- Front plate of a two-finger gripper; it carries one crank and two guide links.
- Datum: midway between the two crank axes, on the servo's gear cover. The fingers point along −y.
- Servo horn, 22 mm across, turns at x −12 and comes up through the plate.
- M2 flange holes at x −5.5, 2.5, 10.5, 18.5, y ±13.5, set 3 mm below the cover. Each screw used passes through a steel spacer, 4 mm across and 3 mm high, which fills that gap under the plate.
- The free crank turns about x 12, y 0 on an M3 stud.
- Guide links turn about x ±4, y −29 on M3 screws. If one finger jams alone on a 30 mm block, its link pulls with about 200 N.
- Cranks and links run in a plane 2 mm above the cover, over pivot flanges 0.5 mm thick. Gear teeth and crank arms sweep over part of the flange rows.
- Needed: 1,000 a year.

Between the gear cover and the pivot flanges there is exactly 1.5 mm, so this is a flat piece of 1.5 mm sheet. Aluminium 5052 is enough: 200 N on a 3 mm screw presses the hole with 200 / (3 × 1.5) = 44 N/mm². It is laser-cut and black anodised, with no bends.

The outline covers the servo's front and narrows to a tongue, 15 mm wide at its end, for the two guide pivots. Their 3.2 mm holes leave 4.8 mm of metal between them, where the opposite pulls of the two links meet.

A 23 mm cut clears the horn by 0.5 mm all round and runs out at the plate's edge. Only four of the flange holes are used, three along one row and one in the other, because screw heads elsewhere would meet or almost touch the teeth or the crank arms. The stud's hole is 3 mm, so that the stud can be clinched in flush.

The model, in FreeCAD:

```python
"""Palm plate. Lies on the gripper servo's front, and carries the idler crank and both guide links."""

import FreeCAD as App
import Part
from FreeCAD import Vector

SHEET = 1.5
M3 = 3
M2_HOLE = 2.4
M3_HOLE = 3.2
FACE = 16
ROW_Y = 13.5
ROW_X = [6.5 + 8 * k for k in range(4)]
HORN_D = 22
MODULE = 2
TEETH = 12
PITCH_R = MODULE * TEETH / 2
GUIDE_PIVOT = (4, -29)
PALM_END, PALM_TIP, PALM_TIP_HALF = 22, -33, 7.5
PALM_SCREWS = [(ROW_X[0], ROW_Y), (ROW_X[1], ROW_Y), (ROW_X[3], ROW_Y), (ROW_X[1], -ROW_Y)]  # clear of teeth and cranks


def both(half):
    return (-half, half)


def corners(plate, *points):
    """The upright edges of a plate that stand at these points."""
    middles = [Vector(x, y, SHEET / 2) for x, y in points]
    return [e for e in plate.Edges if any(e.CenterOfMass.distanceToPoint(m) < 0.01 for m in middles)]


def hole(radius, x, y):
    return Part.makeCylinder(radius, SHEET, Vector(x, y, 0))


tip = [(-PALM_TIP_HALF, PALM_TIP), (PALM_TIP_HALF, PALM_TIP)]
rounded = [(PALM_END, -FACE), (PALM_END, FACE), (3 - PITCH_R, FACE)]
outline = [(-PITCH_R, -FACE), *tip, (PITCH_R, -FACE), *rounded, (3 - PITCH_R, 0), (-PITCH_R, 0)]
wire = Part.makePolygon([Vector(x, y, 0) for x, y in outline + outline[:1]])
palm = Part.Face(wire).extrude(Vector(0, 0, SHEET))
palm = palm.makeFillet(3, corners(palm, *tip, (PITCH_R, -FACE), *rounded))

holes = [hole(HORN_D / 2 + 0.5, -PITCH_R, 0)]
holes += [hole(M2_HOLE / 2, x - PITCH_R, y) for x, y in PALM_SCREWS]
holes += [hole(M3_HOLE / 2, x, GUIDE_PIVOT[1]) for x in both(GUIDE_PIVOT[0])]
holes.append(hole(M3 / 2, PITCH_R, 0))  # for the clinch stud
palm = palm.cut(holes)

result = palm
Part.show(result)
```
